The hollow base of a bench-mounted robot needs closing from below, to keep fingers out and a moving cable loop in.

Measure from the waist axis, x forward, heights from the bench. The seat is a ledge 4.5 mm up, inside a recess 147 mm square with 50.5 mm corner radii. Behind it the opening runs on, 82 mm wide to x −142, then 70 mm wide to the rear panel at x −166. M3 threads are at (±52.5, ±52.5) and, on round 13 mm seats, at (−152, ±38).

The bench is flat, so nothing may stand below height 0, screw heads included. The cable loop lies about 1 mm above the ledge. Loads are only those of handling. We need 1,000 a year, for indoor use.

This is a flat cover with an odd outline, so it is laser cut from DC01 sheet, deburred and zinc plated. No tool is needed.

The sheet is 2 mm thick. With a 1.65 mm button head below it, 3.65 of the 4.5 mm is used and 0.85 mm is left over the bench.

The front part is 145.6 mm square with 49.8 mm corners, 0.7 mm inside the recess all round. The tail is 79 mm wide, then 68.6 mm, and ends at x −165.5, short of the rear panel. The tail passes inside the opening and does not rest on a ledge, so two round ears of 5.8 mm radius carry it on the rear screw seats. All six holes are 3.4 mm, which leaves an M3 screw 0.2 mm all round for errors in spacing between them and the machined threads.

CAD program (build123d, mm):

```python
"""Bottom plate. x and y run from the waist axis; z = 0 is its underside, 2.5 mm above the bench."""

import math
from collections import namedtuple
from build123d import *

LEAD_IN = 0.5
GATE_STUB = 3.5  # what is left of gates and risers on a face that is milled
PITCH = {2.5: 0.45, 3: 0.5, 4: 0.7, 5: 0.8, 6: 1, 8: 1, 10: 0.75}  # M8 and M10 are the fine threads of unions and sockets
CLEAR = {2.5: 2.9, 3: 3.4, 4: 4.5, 5: 5.5, 8: 9}
DRILL_POINT, MOUTH = 140, 0.3  # degrees; chamfer of a reamed hole
TAKE_UP = 3


def ring(pcd, count, start=None, centre=(0, 0)):
    """Evenly spaced places on a circle; without a start angle they straddle the first axis."""
    angles = [math.radians((180 / count if start is None else start) + 360 * k / count) for k in range(count)]
    return [(centre[0] + pcd / 2 * math.cos(a), centre[1] + pcd / 2 * math.sin(a)) for a in angles]


def polar(radius, angle, centre=(0, 0)):
    return ring(2 * radius, 1, angle, centre)[0]


def both(*spots):
    """Each place and its mirror image."""
    return [(u, way * v) for u, v in spots for way in (1, -1)]


def oblong(u0, v0, u1, v1, r):
    """The corner circles of a rounded rectangle."""
    return [(u0 + r, v0 + r, r), (u1 - r, v0 + r, r), (u1 - r, v1 - r, r), (u0 + r, v1 - r, r)]


CENTRE = [(0, 0)]
Facing = namedtuple("Facing", "what level stock", defaults=(GATE_STUB,))
Round = namedtuple("Round", "what d top floor spots island", defaults=(CENTRE, 0))
Seat = namedtuple("Seat", "what d top floor spots", defaults=(CENTRE,))  # bored H7 (over 100 across, finish-milled), with a lead-in
Pocket = namedtuple("Pocket", "what box r top floor")
Groove = namedtuple("Groove", "what centre radius width start end top floor")
Drilled = namedtuple("Drilled", "what d top depth spots flat", defaults=(CENTRE, False))
Reamed = namedtuple("Reamed", "what d top depth spots")
Tapped = namedtuple("Tapped", "what d top depth spots")
BASE_W = 154
BASE_R = 54
BASE_WALL = 5
TAIL_NOTCH = 71
BAY_END = -166
BOTTOM_T = 2
BOTTOM_SCREWS = both((52.5, 52.5), (-52.5, 52.5), (-152, 38))
BASE_PLAN = oblong(-BASE_W / 2, -BASE_W / 2, BASE_W / 2, BASE_W / 2, BASE_R)
SIDES = {"+X": (1, 0, 0), "-X": (-1, 0, 0), "+Y": (0, 1, 0), "-Y": (0, -1, 0), "+Z": (0, 0, 1), "-Z": (0, 0, -1)}
PLANES = {"X": Plane.YZ, "Y": Plane.XZ, "Z": Plane.XY}


def on_side(side, spot, level):
    u, v = spot
    return Vector({"X": (level, u, v), "Y": (u, level, v), "Z": (u, v, level)}[side[1]])


def arcs_round(circles, inset=0):
    """Start, middle and end of each arc of a band laid anticlockwise round circles (x, y, r)."""
    circles = [(x, y, r - inset) for x, y, r in circles]
    normals = [math.atan2(y1 - y0, x1 - x0) - math.acos((r0 - r1) / math.hypot(x1 - x0, y1 - y0))
               for (x0, y0, r0), (x1, y1, r1) in zip(circles, circles[1:] + circles[:1])]
    arcs = []
    for k, (x, y, r) in enumerate(circles):
        sweep = (normals[k] - normals[k - 1]) % math.copysign(2 * math.pi, r)
        arcs.append([polar(r, math.degrees(normals[k - 1] + share * sweep), (x, y)) for share in (0, 0.5, 1)])
    return arcs


def outline(circles, inset=0):
    """A sketch of tangent lines and arcs round the circles."""
    with BuildSketch() as sketch:
        if len(circles) == 1:
            with Locations(circles[0][:2]):
                Circle(circles[0][2] - inset)
        else:
            arcs = arcs_round(circles, inset)
            with BuildLine():
                for arc, following in zip(arcs, arcs[1:] + arcs[:1]):
                    ThreePointArc(*arc)
                    Line(arc[2], following[0])
            make_face()
    return sketch.face()


def turned(profile, blends=()):
    """A closed profile of (radius, z) revolved about z; blends: (index of a corner, radius)."""
    with BuildPart() as part:
        with BuildSketch(Plane.XZ) as section:
            with BuildLine():
                Polyline(*profile, close=True)
            make_face()
            for k, r in blends:
                fillet(section.vertices().sort_by_distance((*profile[k], 0))[0], r)
        revolve(axis=Axis.Z)
    return part.solid()


def rod(d, z0, z1, bore=0):
    return turned([(bore / 2, z0), (d / 2, z0), (d / 2, z1), (bore / 2, z1)])


def core_size(cut):
    """Diameter and depth of the drill that goes before a tap or reamer."""
    if isinstance(cut, Tapped):
        return round(cut.d - PITCH[cut.d], 1 if cut.d > 3 else 2), cut.depth + 2 * PITCH[cut.d]
    return round(cut.d - (0.2 if cut.d < 13 else 0.5), 1), cut.depth + 0.8


def hole_profile(cut):
    """Section of a round feature, with its mouth at z = 0."""
    r = cut.d / 2
    if isinstance(cut, Round):
        deep = -abs(cut.top - cut.floor)
        return [(cut.island / 2, 1), (r, 1), (r, deep), (cut.island / 2, deep)]
    if isinstance(cut, Seat):
        deep = -abs(cut.top - cut.floor)
        return [(0, 0), (r + LEAD_IN, 0), (r, -LEAD_IN), (r, deep), (0, deep)]
    point = 1 / math.tan(math.radians(DRILL_POINT / 2))
    if isinstance(cut, Drilled):
        return [(0, 0), (r, 0), (r, -cut.depth), (0, -cut.depth - (0 if cut.flat else r * point))]
    d, deep = core_size(cut)
    mouth = [(r + MOUTH, 0), (r, -MOUTH)] if isinstance(cut, Reamed) else [(r, 0)]
    return [(0, 0), *mouth, (r, -cut.depth), (d / 2, -cut.depth), (d / 2, -deep), (0, -deep - d / 2 * point)]


def groove_plan(cut):
    with BuildSketch() as plan:
        SlotArc(Edge.make_three_point_arc(*[polar(cut.radius, a, cut.centre) for a in (cut.start, (cut.start + cut.end) / 2, cut.end)]), cut.width)
    return plan.face()


def removed_by(side, cut):
    """The solids that one feature takes away."""
    if isinstance(cut, Facing):
        return [Plane(on_side(side, (0, 0), cut.level), z_dir=SIDES[side]) * rod(1000, 0, 20)]
    if isinstance(cut, (Pocket, Groove)):
        plan = outline(oblong(*cut.box, cut.r)) if isinstance(cut, Pocket) else groove_plan(cut)
        return [Solid.extrude(Pos(on_side(side, (0, 0), cut.floor)) * (PLANES[side[1]] * plan), on_side(side, (0, 0), cut.top - cut.floor))]
    tool = turned(hole_profile(cut))
    return [Plane(on_side(side, spot, cut.top), z_dir=SIDES[side]) * tool for spot in cut.spots]


def machine(cuts, frame=Pos()):
    """Takes the listed faces, seats and holes out of the part that is being built."""
    for side, features in cuts.items():
        for cut in features:
            add([frame * solid for solid in removed_by(side, cut)], mode=Mode.SUBTRACT)


def pierced(face, holes=(), slots=()):
    """A flat with holes and slots along x, each given as (diameter, places)."""
    with BuildSketch() as flat:
        add(face)
        for d, spots in holes:
            with Locations(*spots):
                Circle(d / 2, mode=Mode.SUBTRACT)
        for d, spots in slots:
            with Locations(*spots):
                SlotCenterToCenter(TAKE_UP, d, mode=Mode.SUBTRACT)
    return flat.face()


def bottom_flat():
    with BuildSketch() as flat:
        add(outline(BASE_PLAN, BASE_WALL - 0.8))
        add([outline(oblong(-140, -39.5, -50, 39.5, 6)), outline(oblong(BAY_END + 0.5, 1.2 - TAIL_NOTCH / 2, -100, TAIL_NOTCH / 2 - 1.2, 2))])
        with Locations(*BOTTOM_SCREWS[-2:]):
            Circle(5.8)
    return pierced(flat.face(), [(CLEAR[3], BOTTOM_SCREWS)])


flat = bottom_flat()
thickness = BOTTOM_T
cuts = {}

with BuildPart() as part:
    extrude(flat, thickness, dir=SIDES["+Z"])
    machine(cuts)

result = part.part
```
